A robot's folding leg needs a link between its front knee and its ankle. The leg's spring hooks into it.

Take the knee pin as datum:
- Ankle pin at (31.9, 24.1), 40 mm away. Both pins are 2 mm, in fork slots 4 mm wide that leave room for an eye of 2.6 mm radius.
- Spring: 0.6 mm wire, hooked at (0.5, 7.1) and pulling up to 12 N. Its coil is 5.6 mm across, begins 8.2 mm from there and lies in the link's own plane. It points 5.5° above x when the leg is crouched and swings to 54° below x.
- Near the ankle, a rubber stop meets the link's lower edge. From 3 to 6.5 mm from the pin, that edge must be straight within 0.1 mm, at 32.5° to x, and pass 2.25 mm from the pin's centre.

The leg strikes its two stops with 0.2 J at worst. We build 10 of these a year, for indoor use.

A straight link would run through the spring's coil at the crouch, and would miss the hook's point by more than 5 mm. So the link is bowed: from the knee it rises through the hook's hole, turns over the coil on a 12 mm radius, and runs on up to the ankle through a gentler 20 mm bend.

It is one flat profile, 3.6 mm thick, which leaves 0.2 mm at each side in the forks. The 4.5 mm width puts its lower edge 2.25 mm from the ankle pin's centre, where the rubber expects it.

The spring bends it by 12 x 7.1 = 85 N·mm at most. At the hook's hole that is about 7 MPa, so the blow at the stops is the harder case, and is to be tested. The 1 mm hole is chamfered at both ends to seat the hook's bends.

Resin printing needs no tooling for ten pieces. Laid flat, the link bends along its layers and its holes are round.

The model, in build123d:

```python
"""Coupler, with its origin on the knee pin. The thigh, the leg's other curved link, shares this program: thigh = False leaves out all that is the thigh's alone."""

import math
from build123d import *

def polar(radius, angle, origin=(0, 0)):
    return (origin[0] + radius * math.cos(math.radians(angle)), origin[1] + radius * math.sin(math.radians(angle)))


def turned(point, angle, origin=(0, 0)):
    return polar(point[1], angle + 90, polar(point[0], angle, origin))


CURVED_L = 40
THIGH_ANGLE = 37
LINK_W = 4.5
EYE_R = 2.6
HIP_EYE_R = 3.2
BLEND_R = 10
EDGE_R = 0.3
LEAD_IN = 0.3
CURVED_T, HIP_T, THIGH_TAPER = 3.6, 7, (12, 31)  # the thigh thickens toward the hip, between these points of its chord
FLARE_R = 3
BOW_RISE, BOW_ANGLE, BOW_RUN, BOW_R, NECK_R = 13, 15, 26, 12, 20  # centre line of the curved links
THIGH_HOOK_ANGLE, COUPLER_HOOK_ANGLE, HOOK_HOLE_D = 24, 16, 1  # the spring's holes lie on that line, so far into its bow
HIP_BOLT_AT, HIP_BOLT_PITCH, HIP_BOLT_ANGLE = (4.7, 7.9), 4.2, 125  # lower bolt from the hip, and the upper one from the lower
HIP_BOLT_HOLE_D = 1.7
HIP_TAB_R, HIP_LOBE_AT, HIP_LOBE_R = 2.7, (4.7, 5.9), 4.2  # the thigh's head: round its upper bolt, and the lobe ahead of the hip
GUSSET_AT, GUSSET_ANGLE, GUSSET_R = 18, 28, 11  # on the thigh's back, from the bow's corner
PIN_HOLE_D = 2.2
CURVED_END = polar(CURVED_L, THIGH_ANGLE)
BOW_CENTRE = (BOW_R, BOW_RISE - BOW_R * math.tan(math.radians(45 - BOW_ANGLE / 2)))
THIGH_HOOK_AT, COUPLER_HOOK_AT = [polar(BOW_R, 180 - angle, BOW_CENTRE) for angle in (THIGH_HOOK_ANGLE, COUPLER_HOOK_ANGLE)]
HIP_BOLTS = [HIP_BOLT_AT, polar(HIP_BOLT_PITCH, HIP_BOLT_ANGLE, HIP_BOLT_AT)]
BOW_NECK = polar(BOW_RUN, BOW_ANGLE, (0, BOW_RISE))
NECK_ANGLE = math.degrees(math.atan2(CURVED_END[1] - BOW_NECK[1], CURVED_END[0] - BOW_NECK[0]))


def outline(*points):
    with BuildSketch() as sketch:
        with BuildLine():
            Polyline(*points, close=True)
        make_face()
    return sketch.sketch


def mouths(part, diameter):
    """The round edges at the ends of every hole of that diameter."""
    return ShapeList(e for e in part.edges().filter_by(GeomType.CIRCLE) if e.is_closed and abs(2 * e.radius - diameter) < 0.001)


def side_edges(part):
    """The outlines of a link's two sides."""
    edges = [edge for face in part.faces() if abs(face.normal_at().Z) > 0.5 for edge in face.outer_wire().edges()]
    return [edge for edge in edges if sum(edge.is_same(other) for other in edges) == 1]


def corners(sketch, *points):
    return [sketch.vertices().sort_by_distance((*point, 0))[0] for point in points]


def taper(*stations):
    """A strip along x, from its width at each station, with the steps blended."""
    with BuildSketch() as strip:
        add(outline(*[(x, -width / 2) for x, width in stations], *[(x, width / 2) for x, width in reversed(stations)]))
        fillet(strip.vertices().filter_by_position(Axis.X, stations[0][0], stations[-1][0], inclusive=(False, False)), FLARE_R)
    return strip.sketch


def bow_outline():
    """Origin at the knee."""
    corner = (0, BOW_RISE)
    with BuildSketch() as bow:
        with BuildLine(mode=Mode.PRIVATE) as line:
            Polyline((0, 0), corner, BOW_NECK, CURVED_END)
            for point, radius in ((corner, BOW_R), (BOW_NECK, NECK_R)):
                fillet(corners(line, point), radius)
        make_face(line.wire().offset_2d(LINK_W / 2).edges())
    return bow.sketch


def blend_eyes(sketch, *eyes):
    """The corners where eyes, each a centre and a radius, run into their link."""
    def on_eye(vertex):
        ways = [edge % (math.dist(edge @ 1, vertex) < 0.01) for edge in sketch.edges() if min(math.dist(edge @ end, vertex) for end in (0, 1)) < 0.01]
        return abs(ways[0].dot(ways[1])) < 0.99 and any(abs(math.dist((vertex.X, vertex.Y), at) - radius) < 0.01 for at, radius in eyes)

    return sketch.vertices().filter_by(on_eye)


def tangent_line(start, start_r, end, end_r):
    """The ends of the line that runs from one circle to another, with both on its left."""
    away = math.degrees(math.atan2(end[1] - start[1], end[0] - start[0]) - math.acos((start_r - end_r) / math.dist(start, end)))
    return polar(start_r, away, start), polar(end_r, away, end)


def hip_head():
    """The thigh's gusset and head, with the origin on the hip. The coupler has neither."""
    upper, start = HIP_BOLTS[1], turned((GUSSET_AT, LINK_W / 2), BOW_ANGLE, (-CURVED_END[0], BOW_RISE - CURVED_END[1]))
    nape = polar(HIP_TAB_R, 180, upper)
    throat = (nape[0], start[1] + (nape[0] - start[0]) * math.tan(math.radians(GUSSET_ANGLE)))
    eye, chin = tangent_line((0, 0), HIP_EYE_R, HIP_LOBE_AT, HIP_LOBE_R)
    brow, crown = tangent_line(HIP_LOBE_AT, HIP_LOBE_R, upper, HIP_TAB_R)
    with BuildSketch() as head:
        with BuildLine():
            Polyline(nape, throat, start, polar(-LINK_W, NECK_ANGLE), eye, chin)
            RadiusArc(chin, brow, -HIP_LOBE_R)
            Line(brow, crown)
            RadiusArc(crown, nape, -HIP_TAB_R)
        make_face()
        fillet(corners(head, throat), GUSSET_R)
    return head.sketch


thigh = False

eyes = (((0, 0), EYE_R), (CURVED_END, HIP_EYE_R if thigh else EYE_R))
with BuildPart() as link:
    with BuildSketch() as side:
        add(bow_outline())
        for at, radius in eyes:
            with Locations(at):
                Circle(radius)
        if thigh:
            with Locations(CURVED_END):
                add(hip_head())
        fillet(blend_eyes(side, *eyes), BLEND_R)
    extrude(amount=(HIP_T if thigh else CURVED_T) / 2, both=True)
    if thigh:
        with BuildSketch(Plane.XZ.rotated((0, 0, THIGH_ANGLE))):
            add(taper(*zip((-LINK_W, *THIGH_TAPER, 2 * CURVED_L), (CURVED_T, CURVED_T, HIP_T, HIP_T))))
        extrude(amount=CURVED_L, both=True, mode=Mode.INTERSECT)
    fillet(side_edges(link), EDGE_R)
    with Locations((0, 0), CURVED_END):
        Hole(PIN_HOLE_D / 2)
    with Locations(THIGH_HOOK_AT if thigh else COUPLER_HOOK_AT):
        Hole(HOOK_HOLE_D / 2)
    if thigh:
        with Locations(*[turned(at, 0, CURVED_END) for at in HIP_BOLTS]):
            Hole(HIP_BOLT_HOLE_D / 2)
    chamfer(mouths(link, PIN_HOLE_D) + mouths(link, HOOK_HOLE_D) + mouths(link, HIP_BOLT_HOLE_D), LEAD_IN)

result = link.part
```
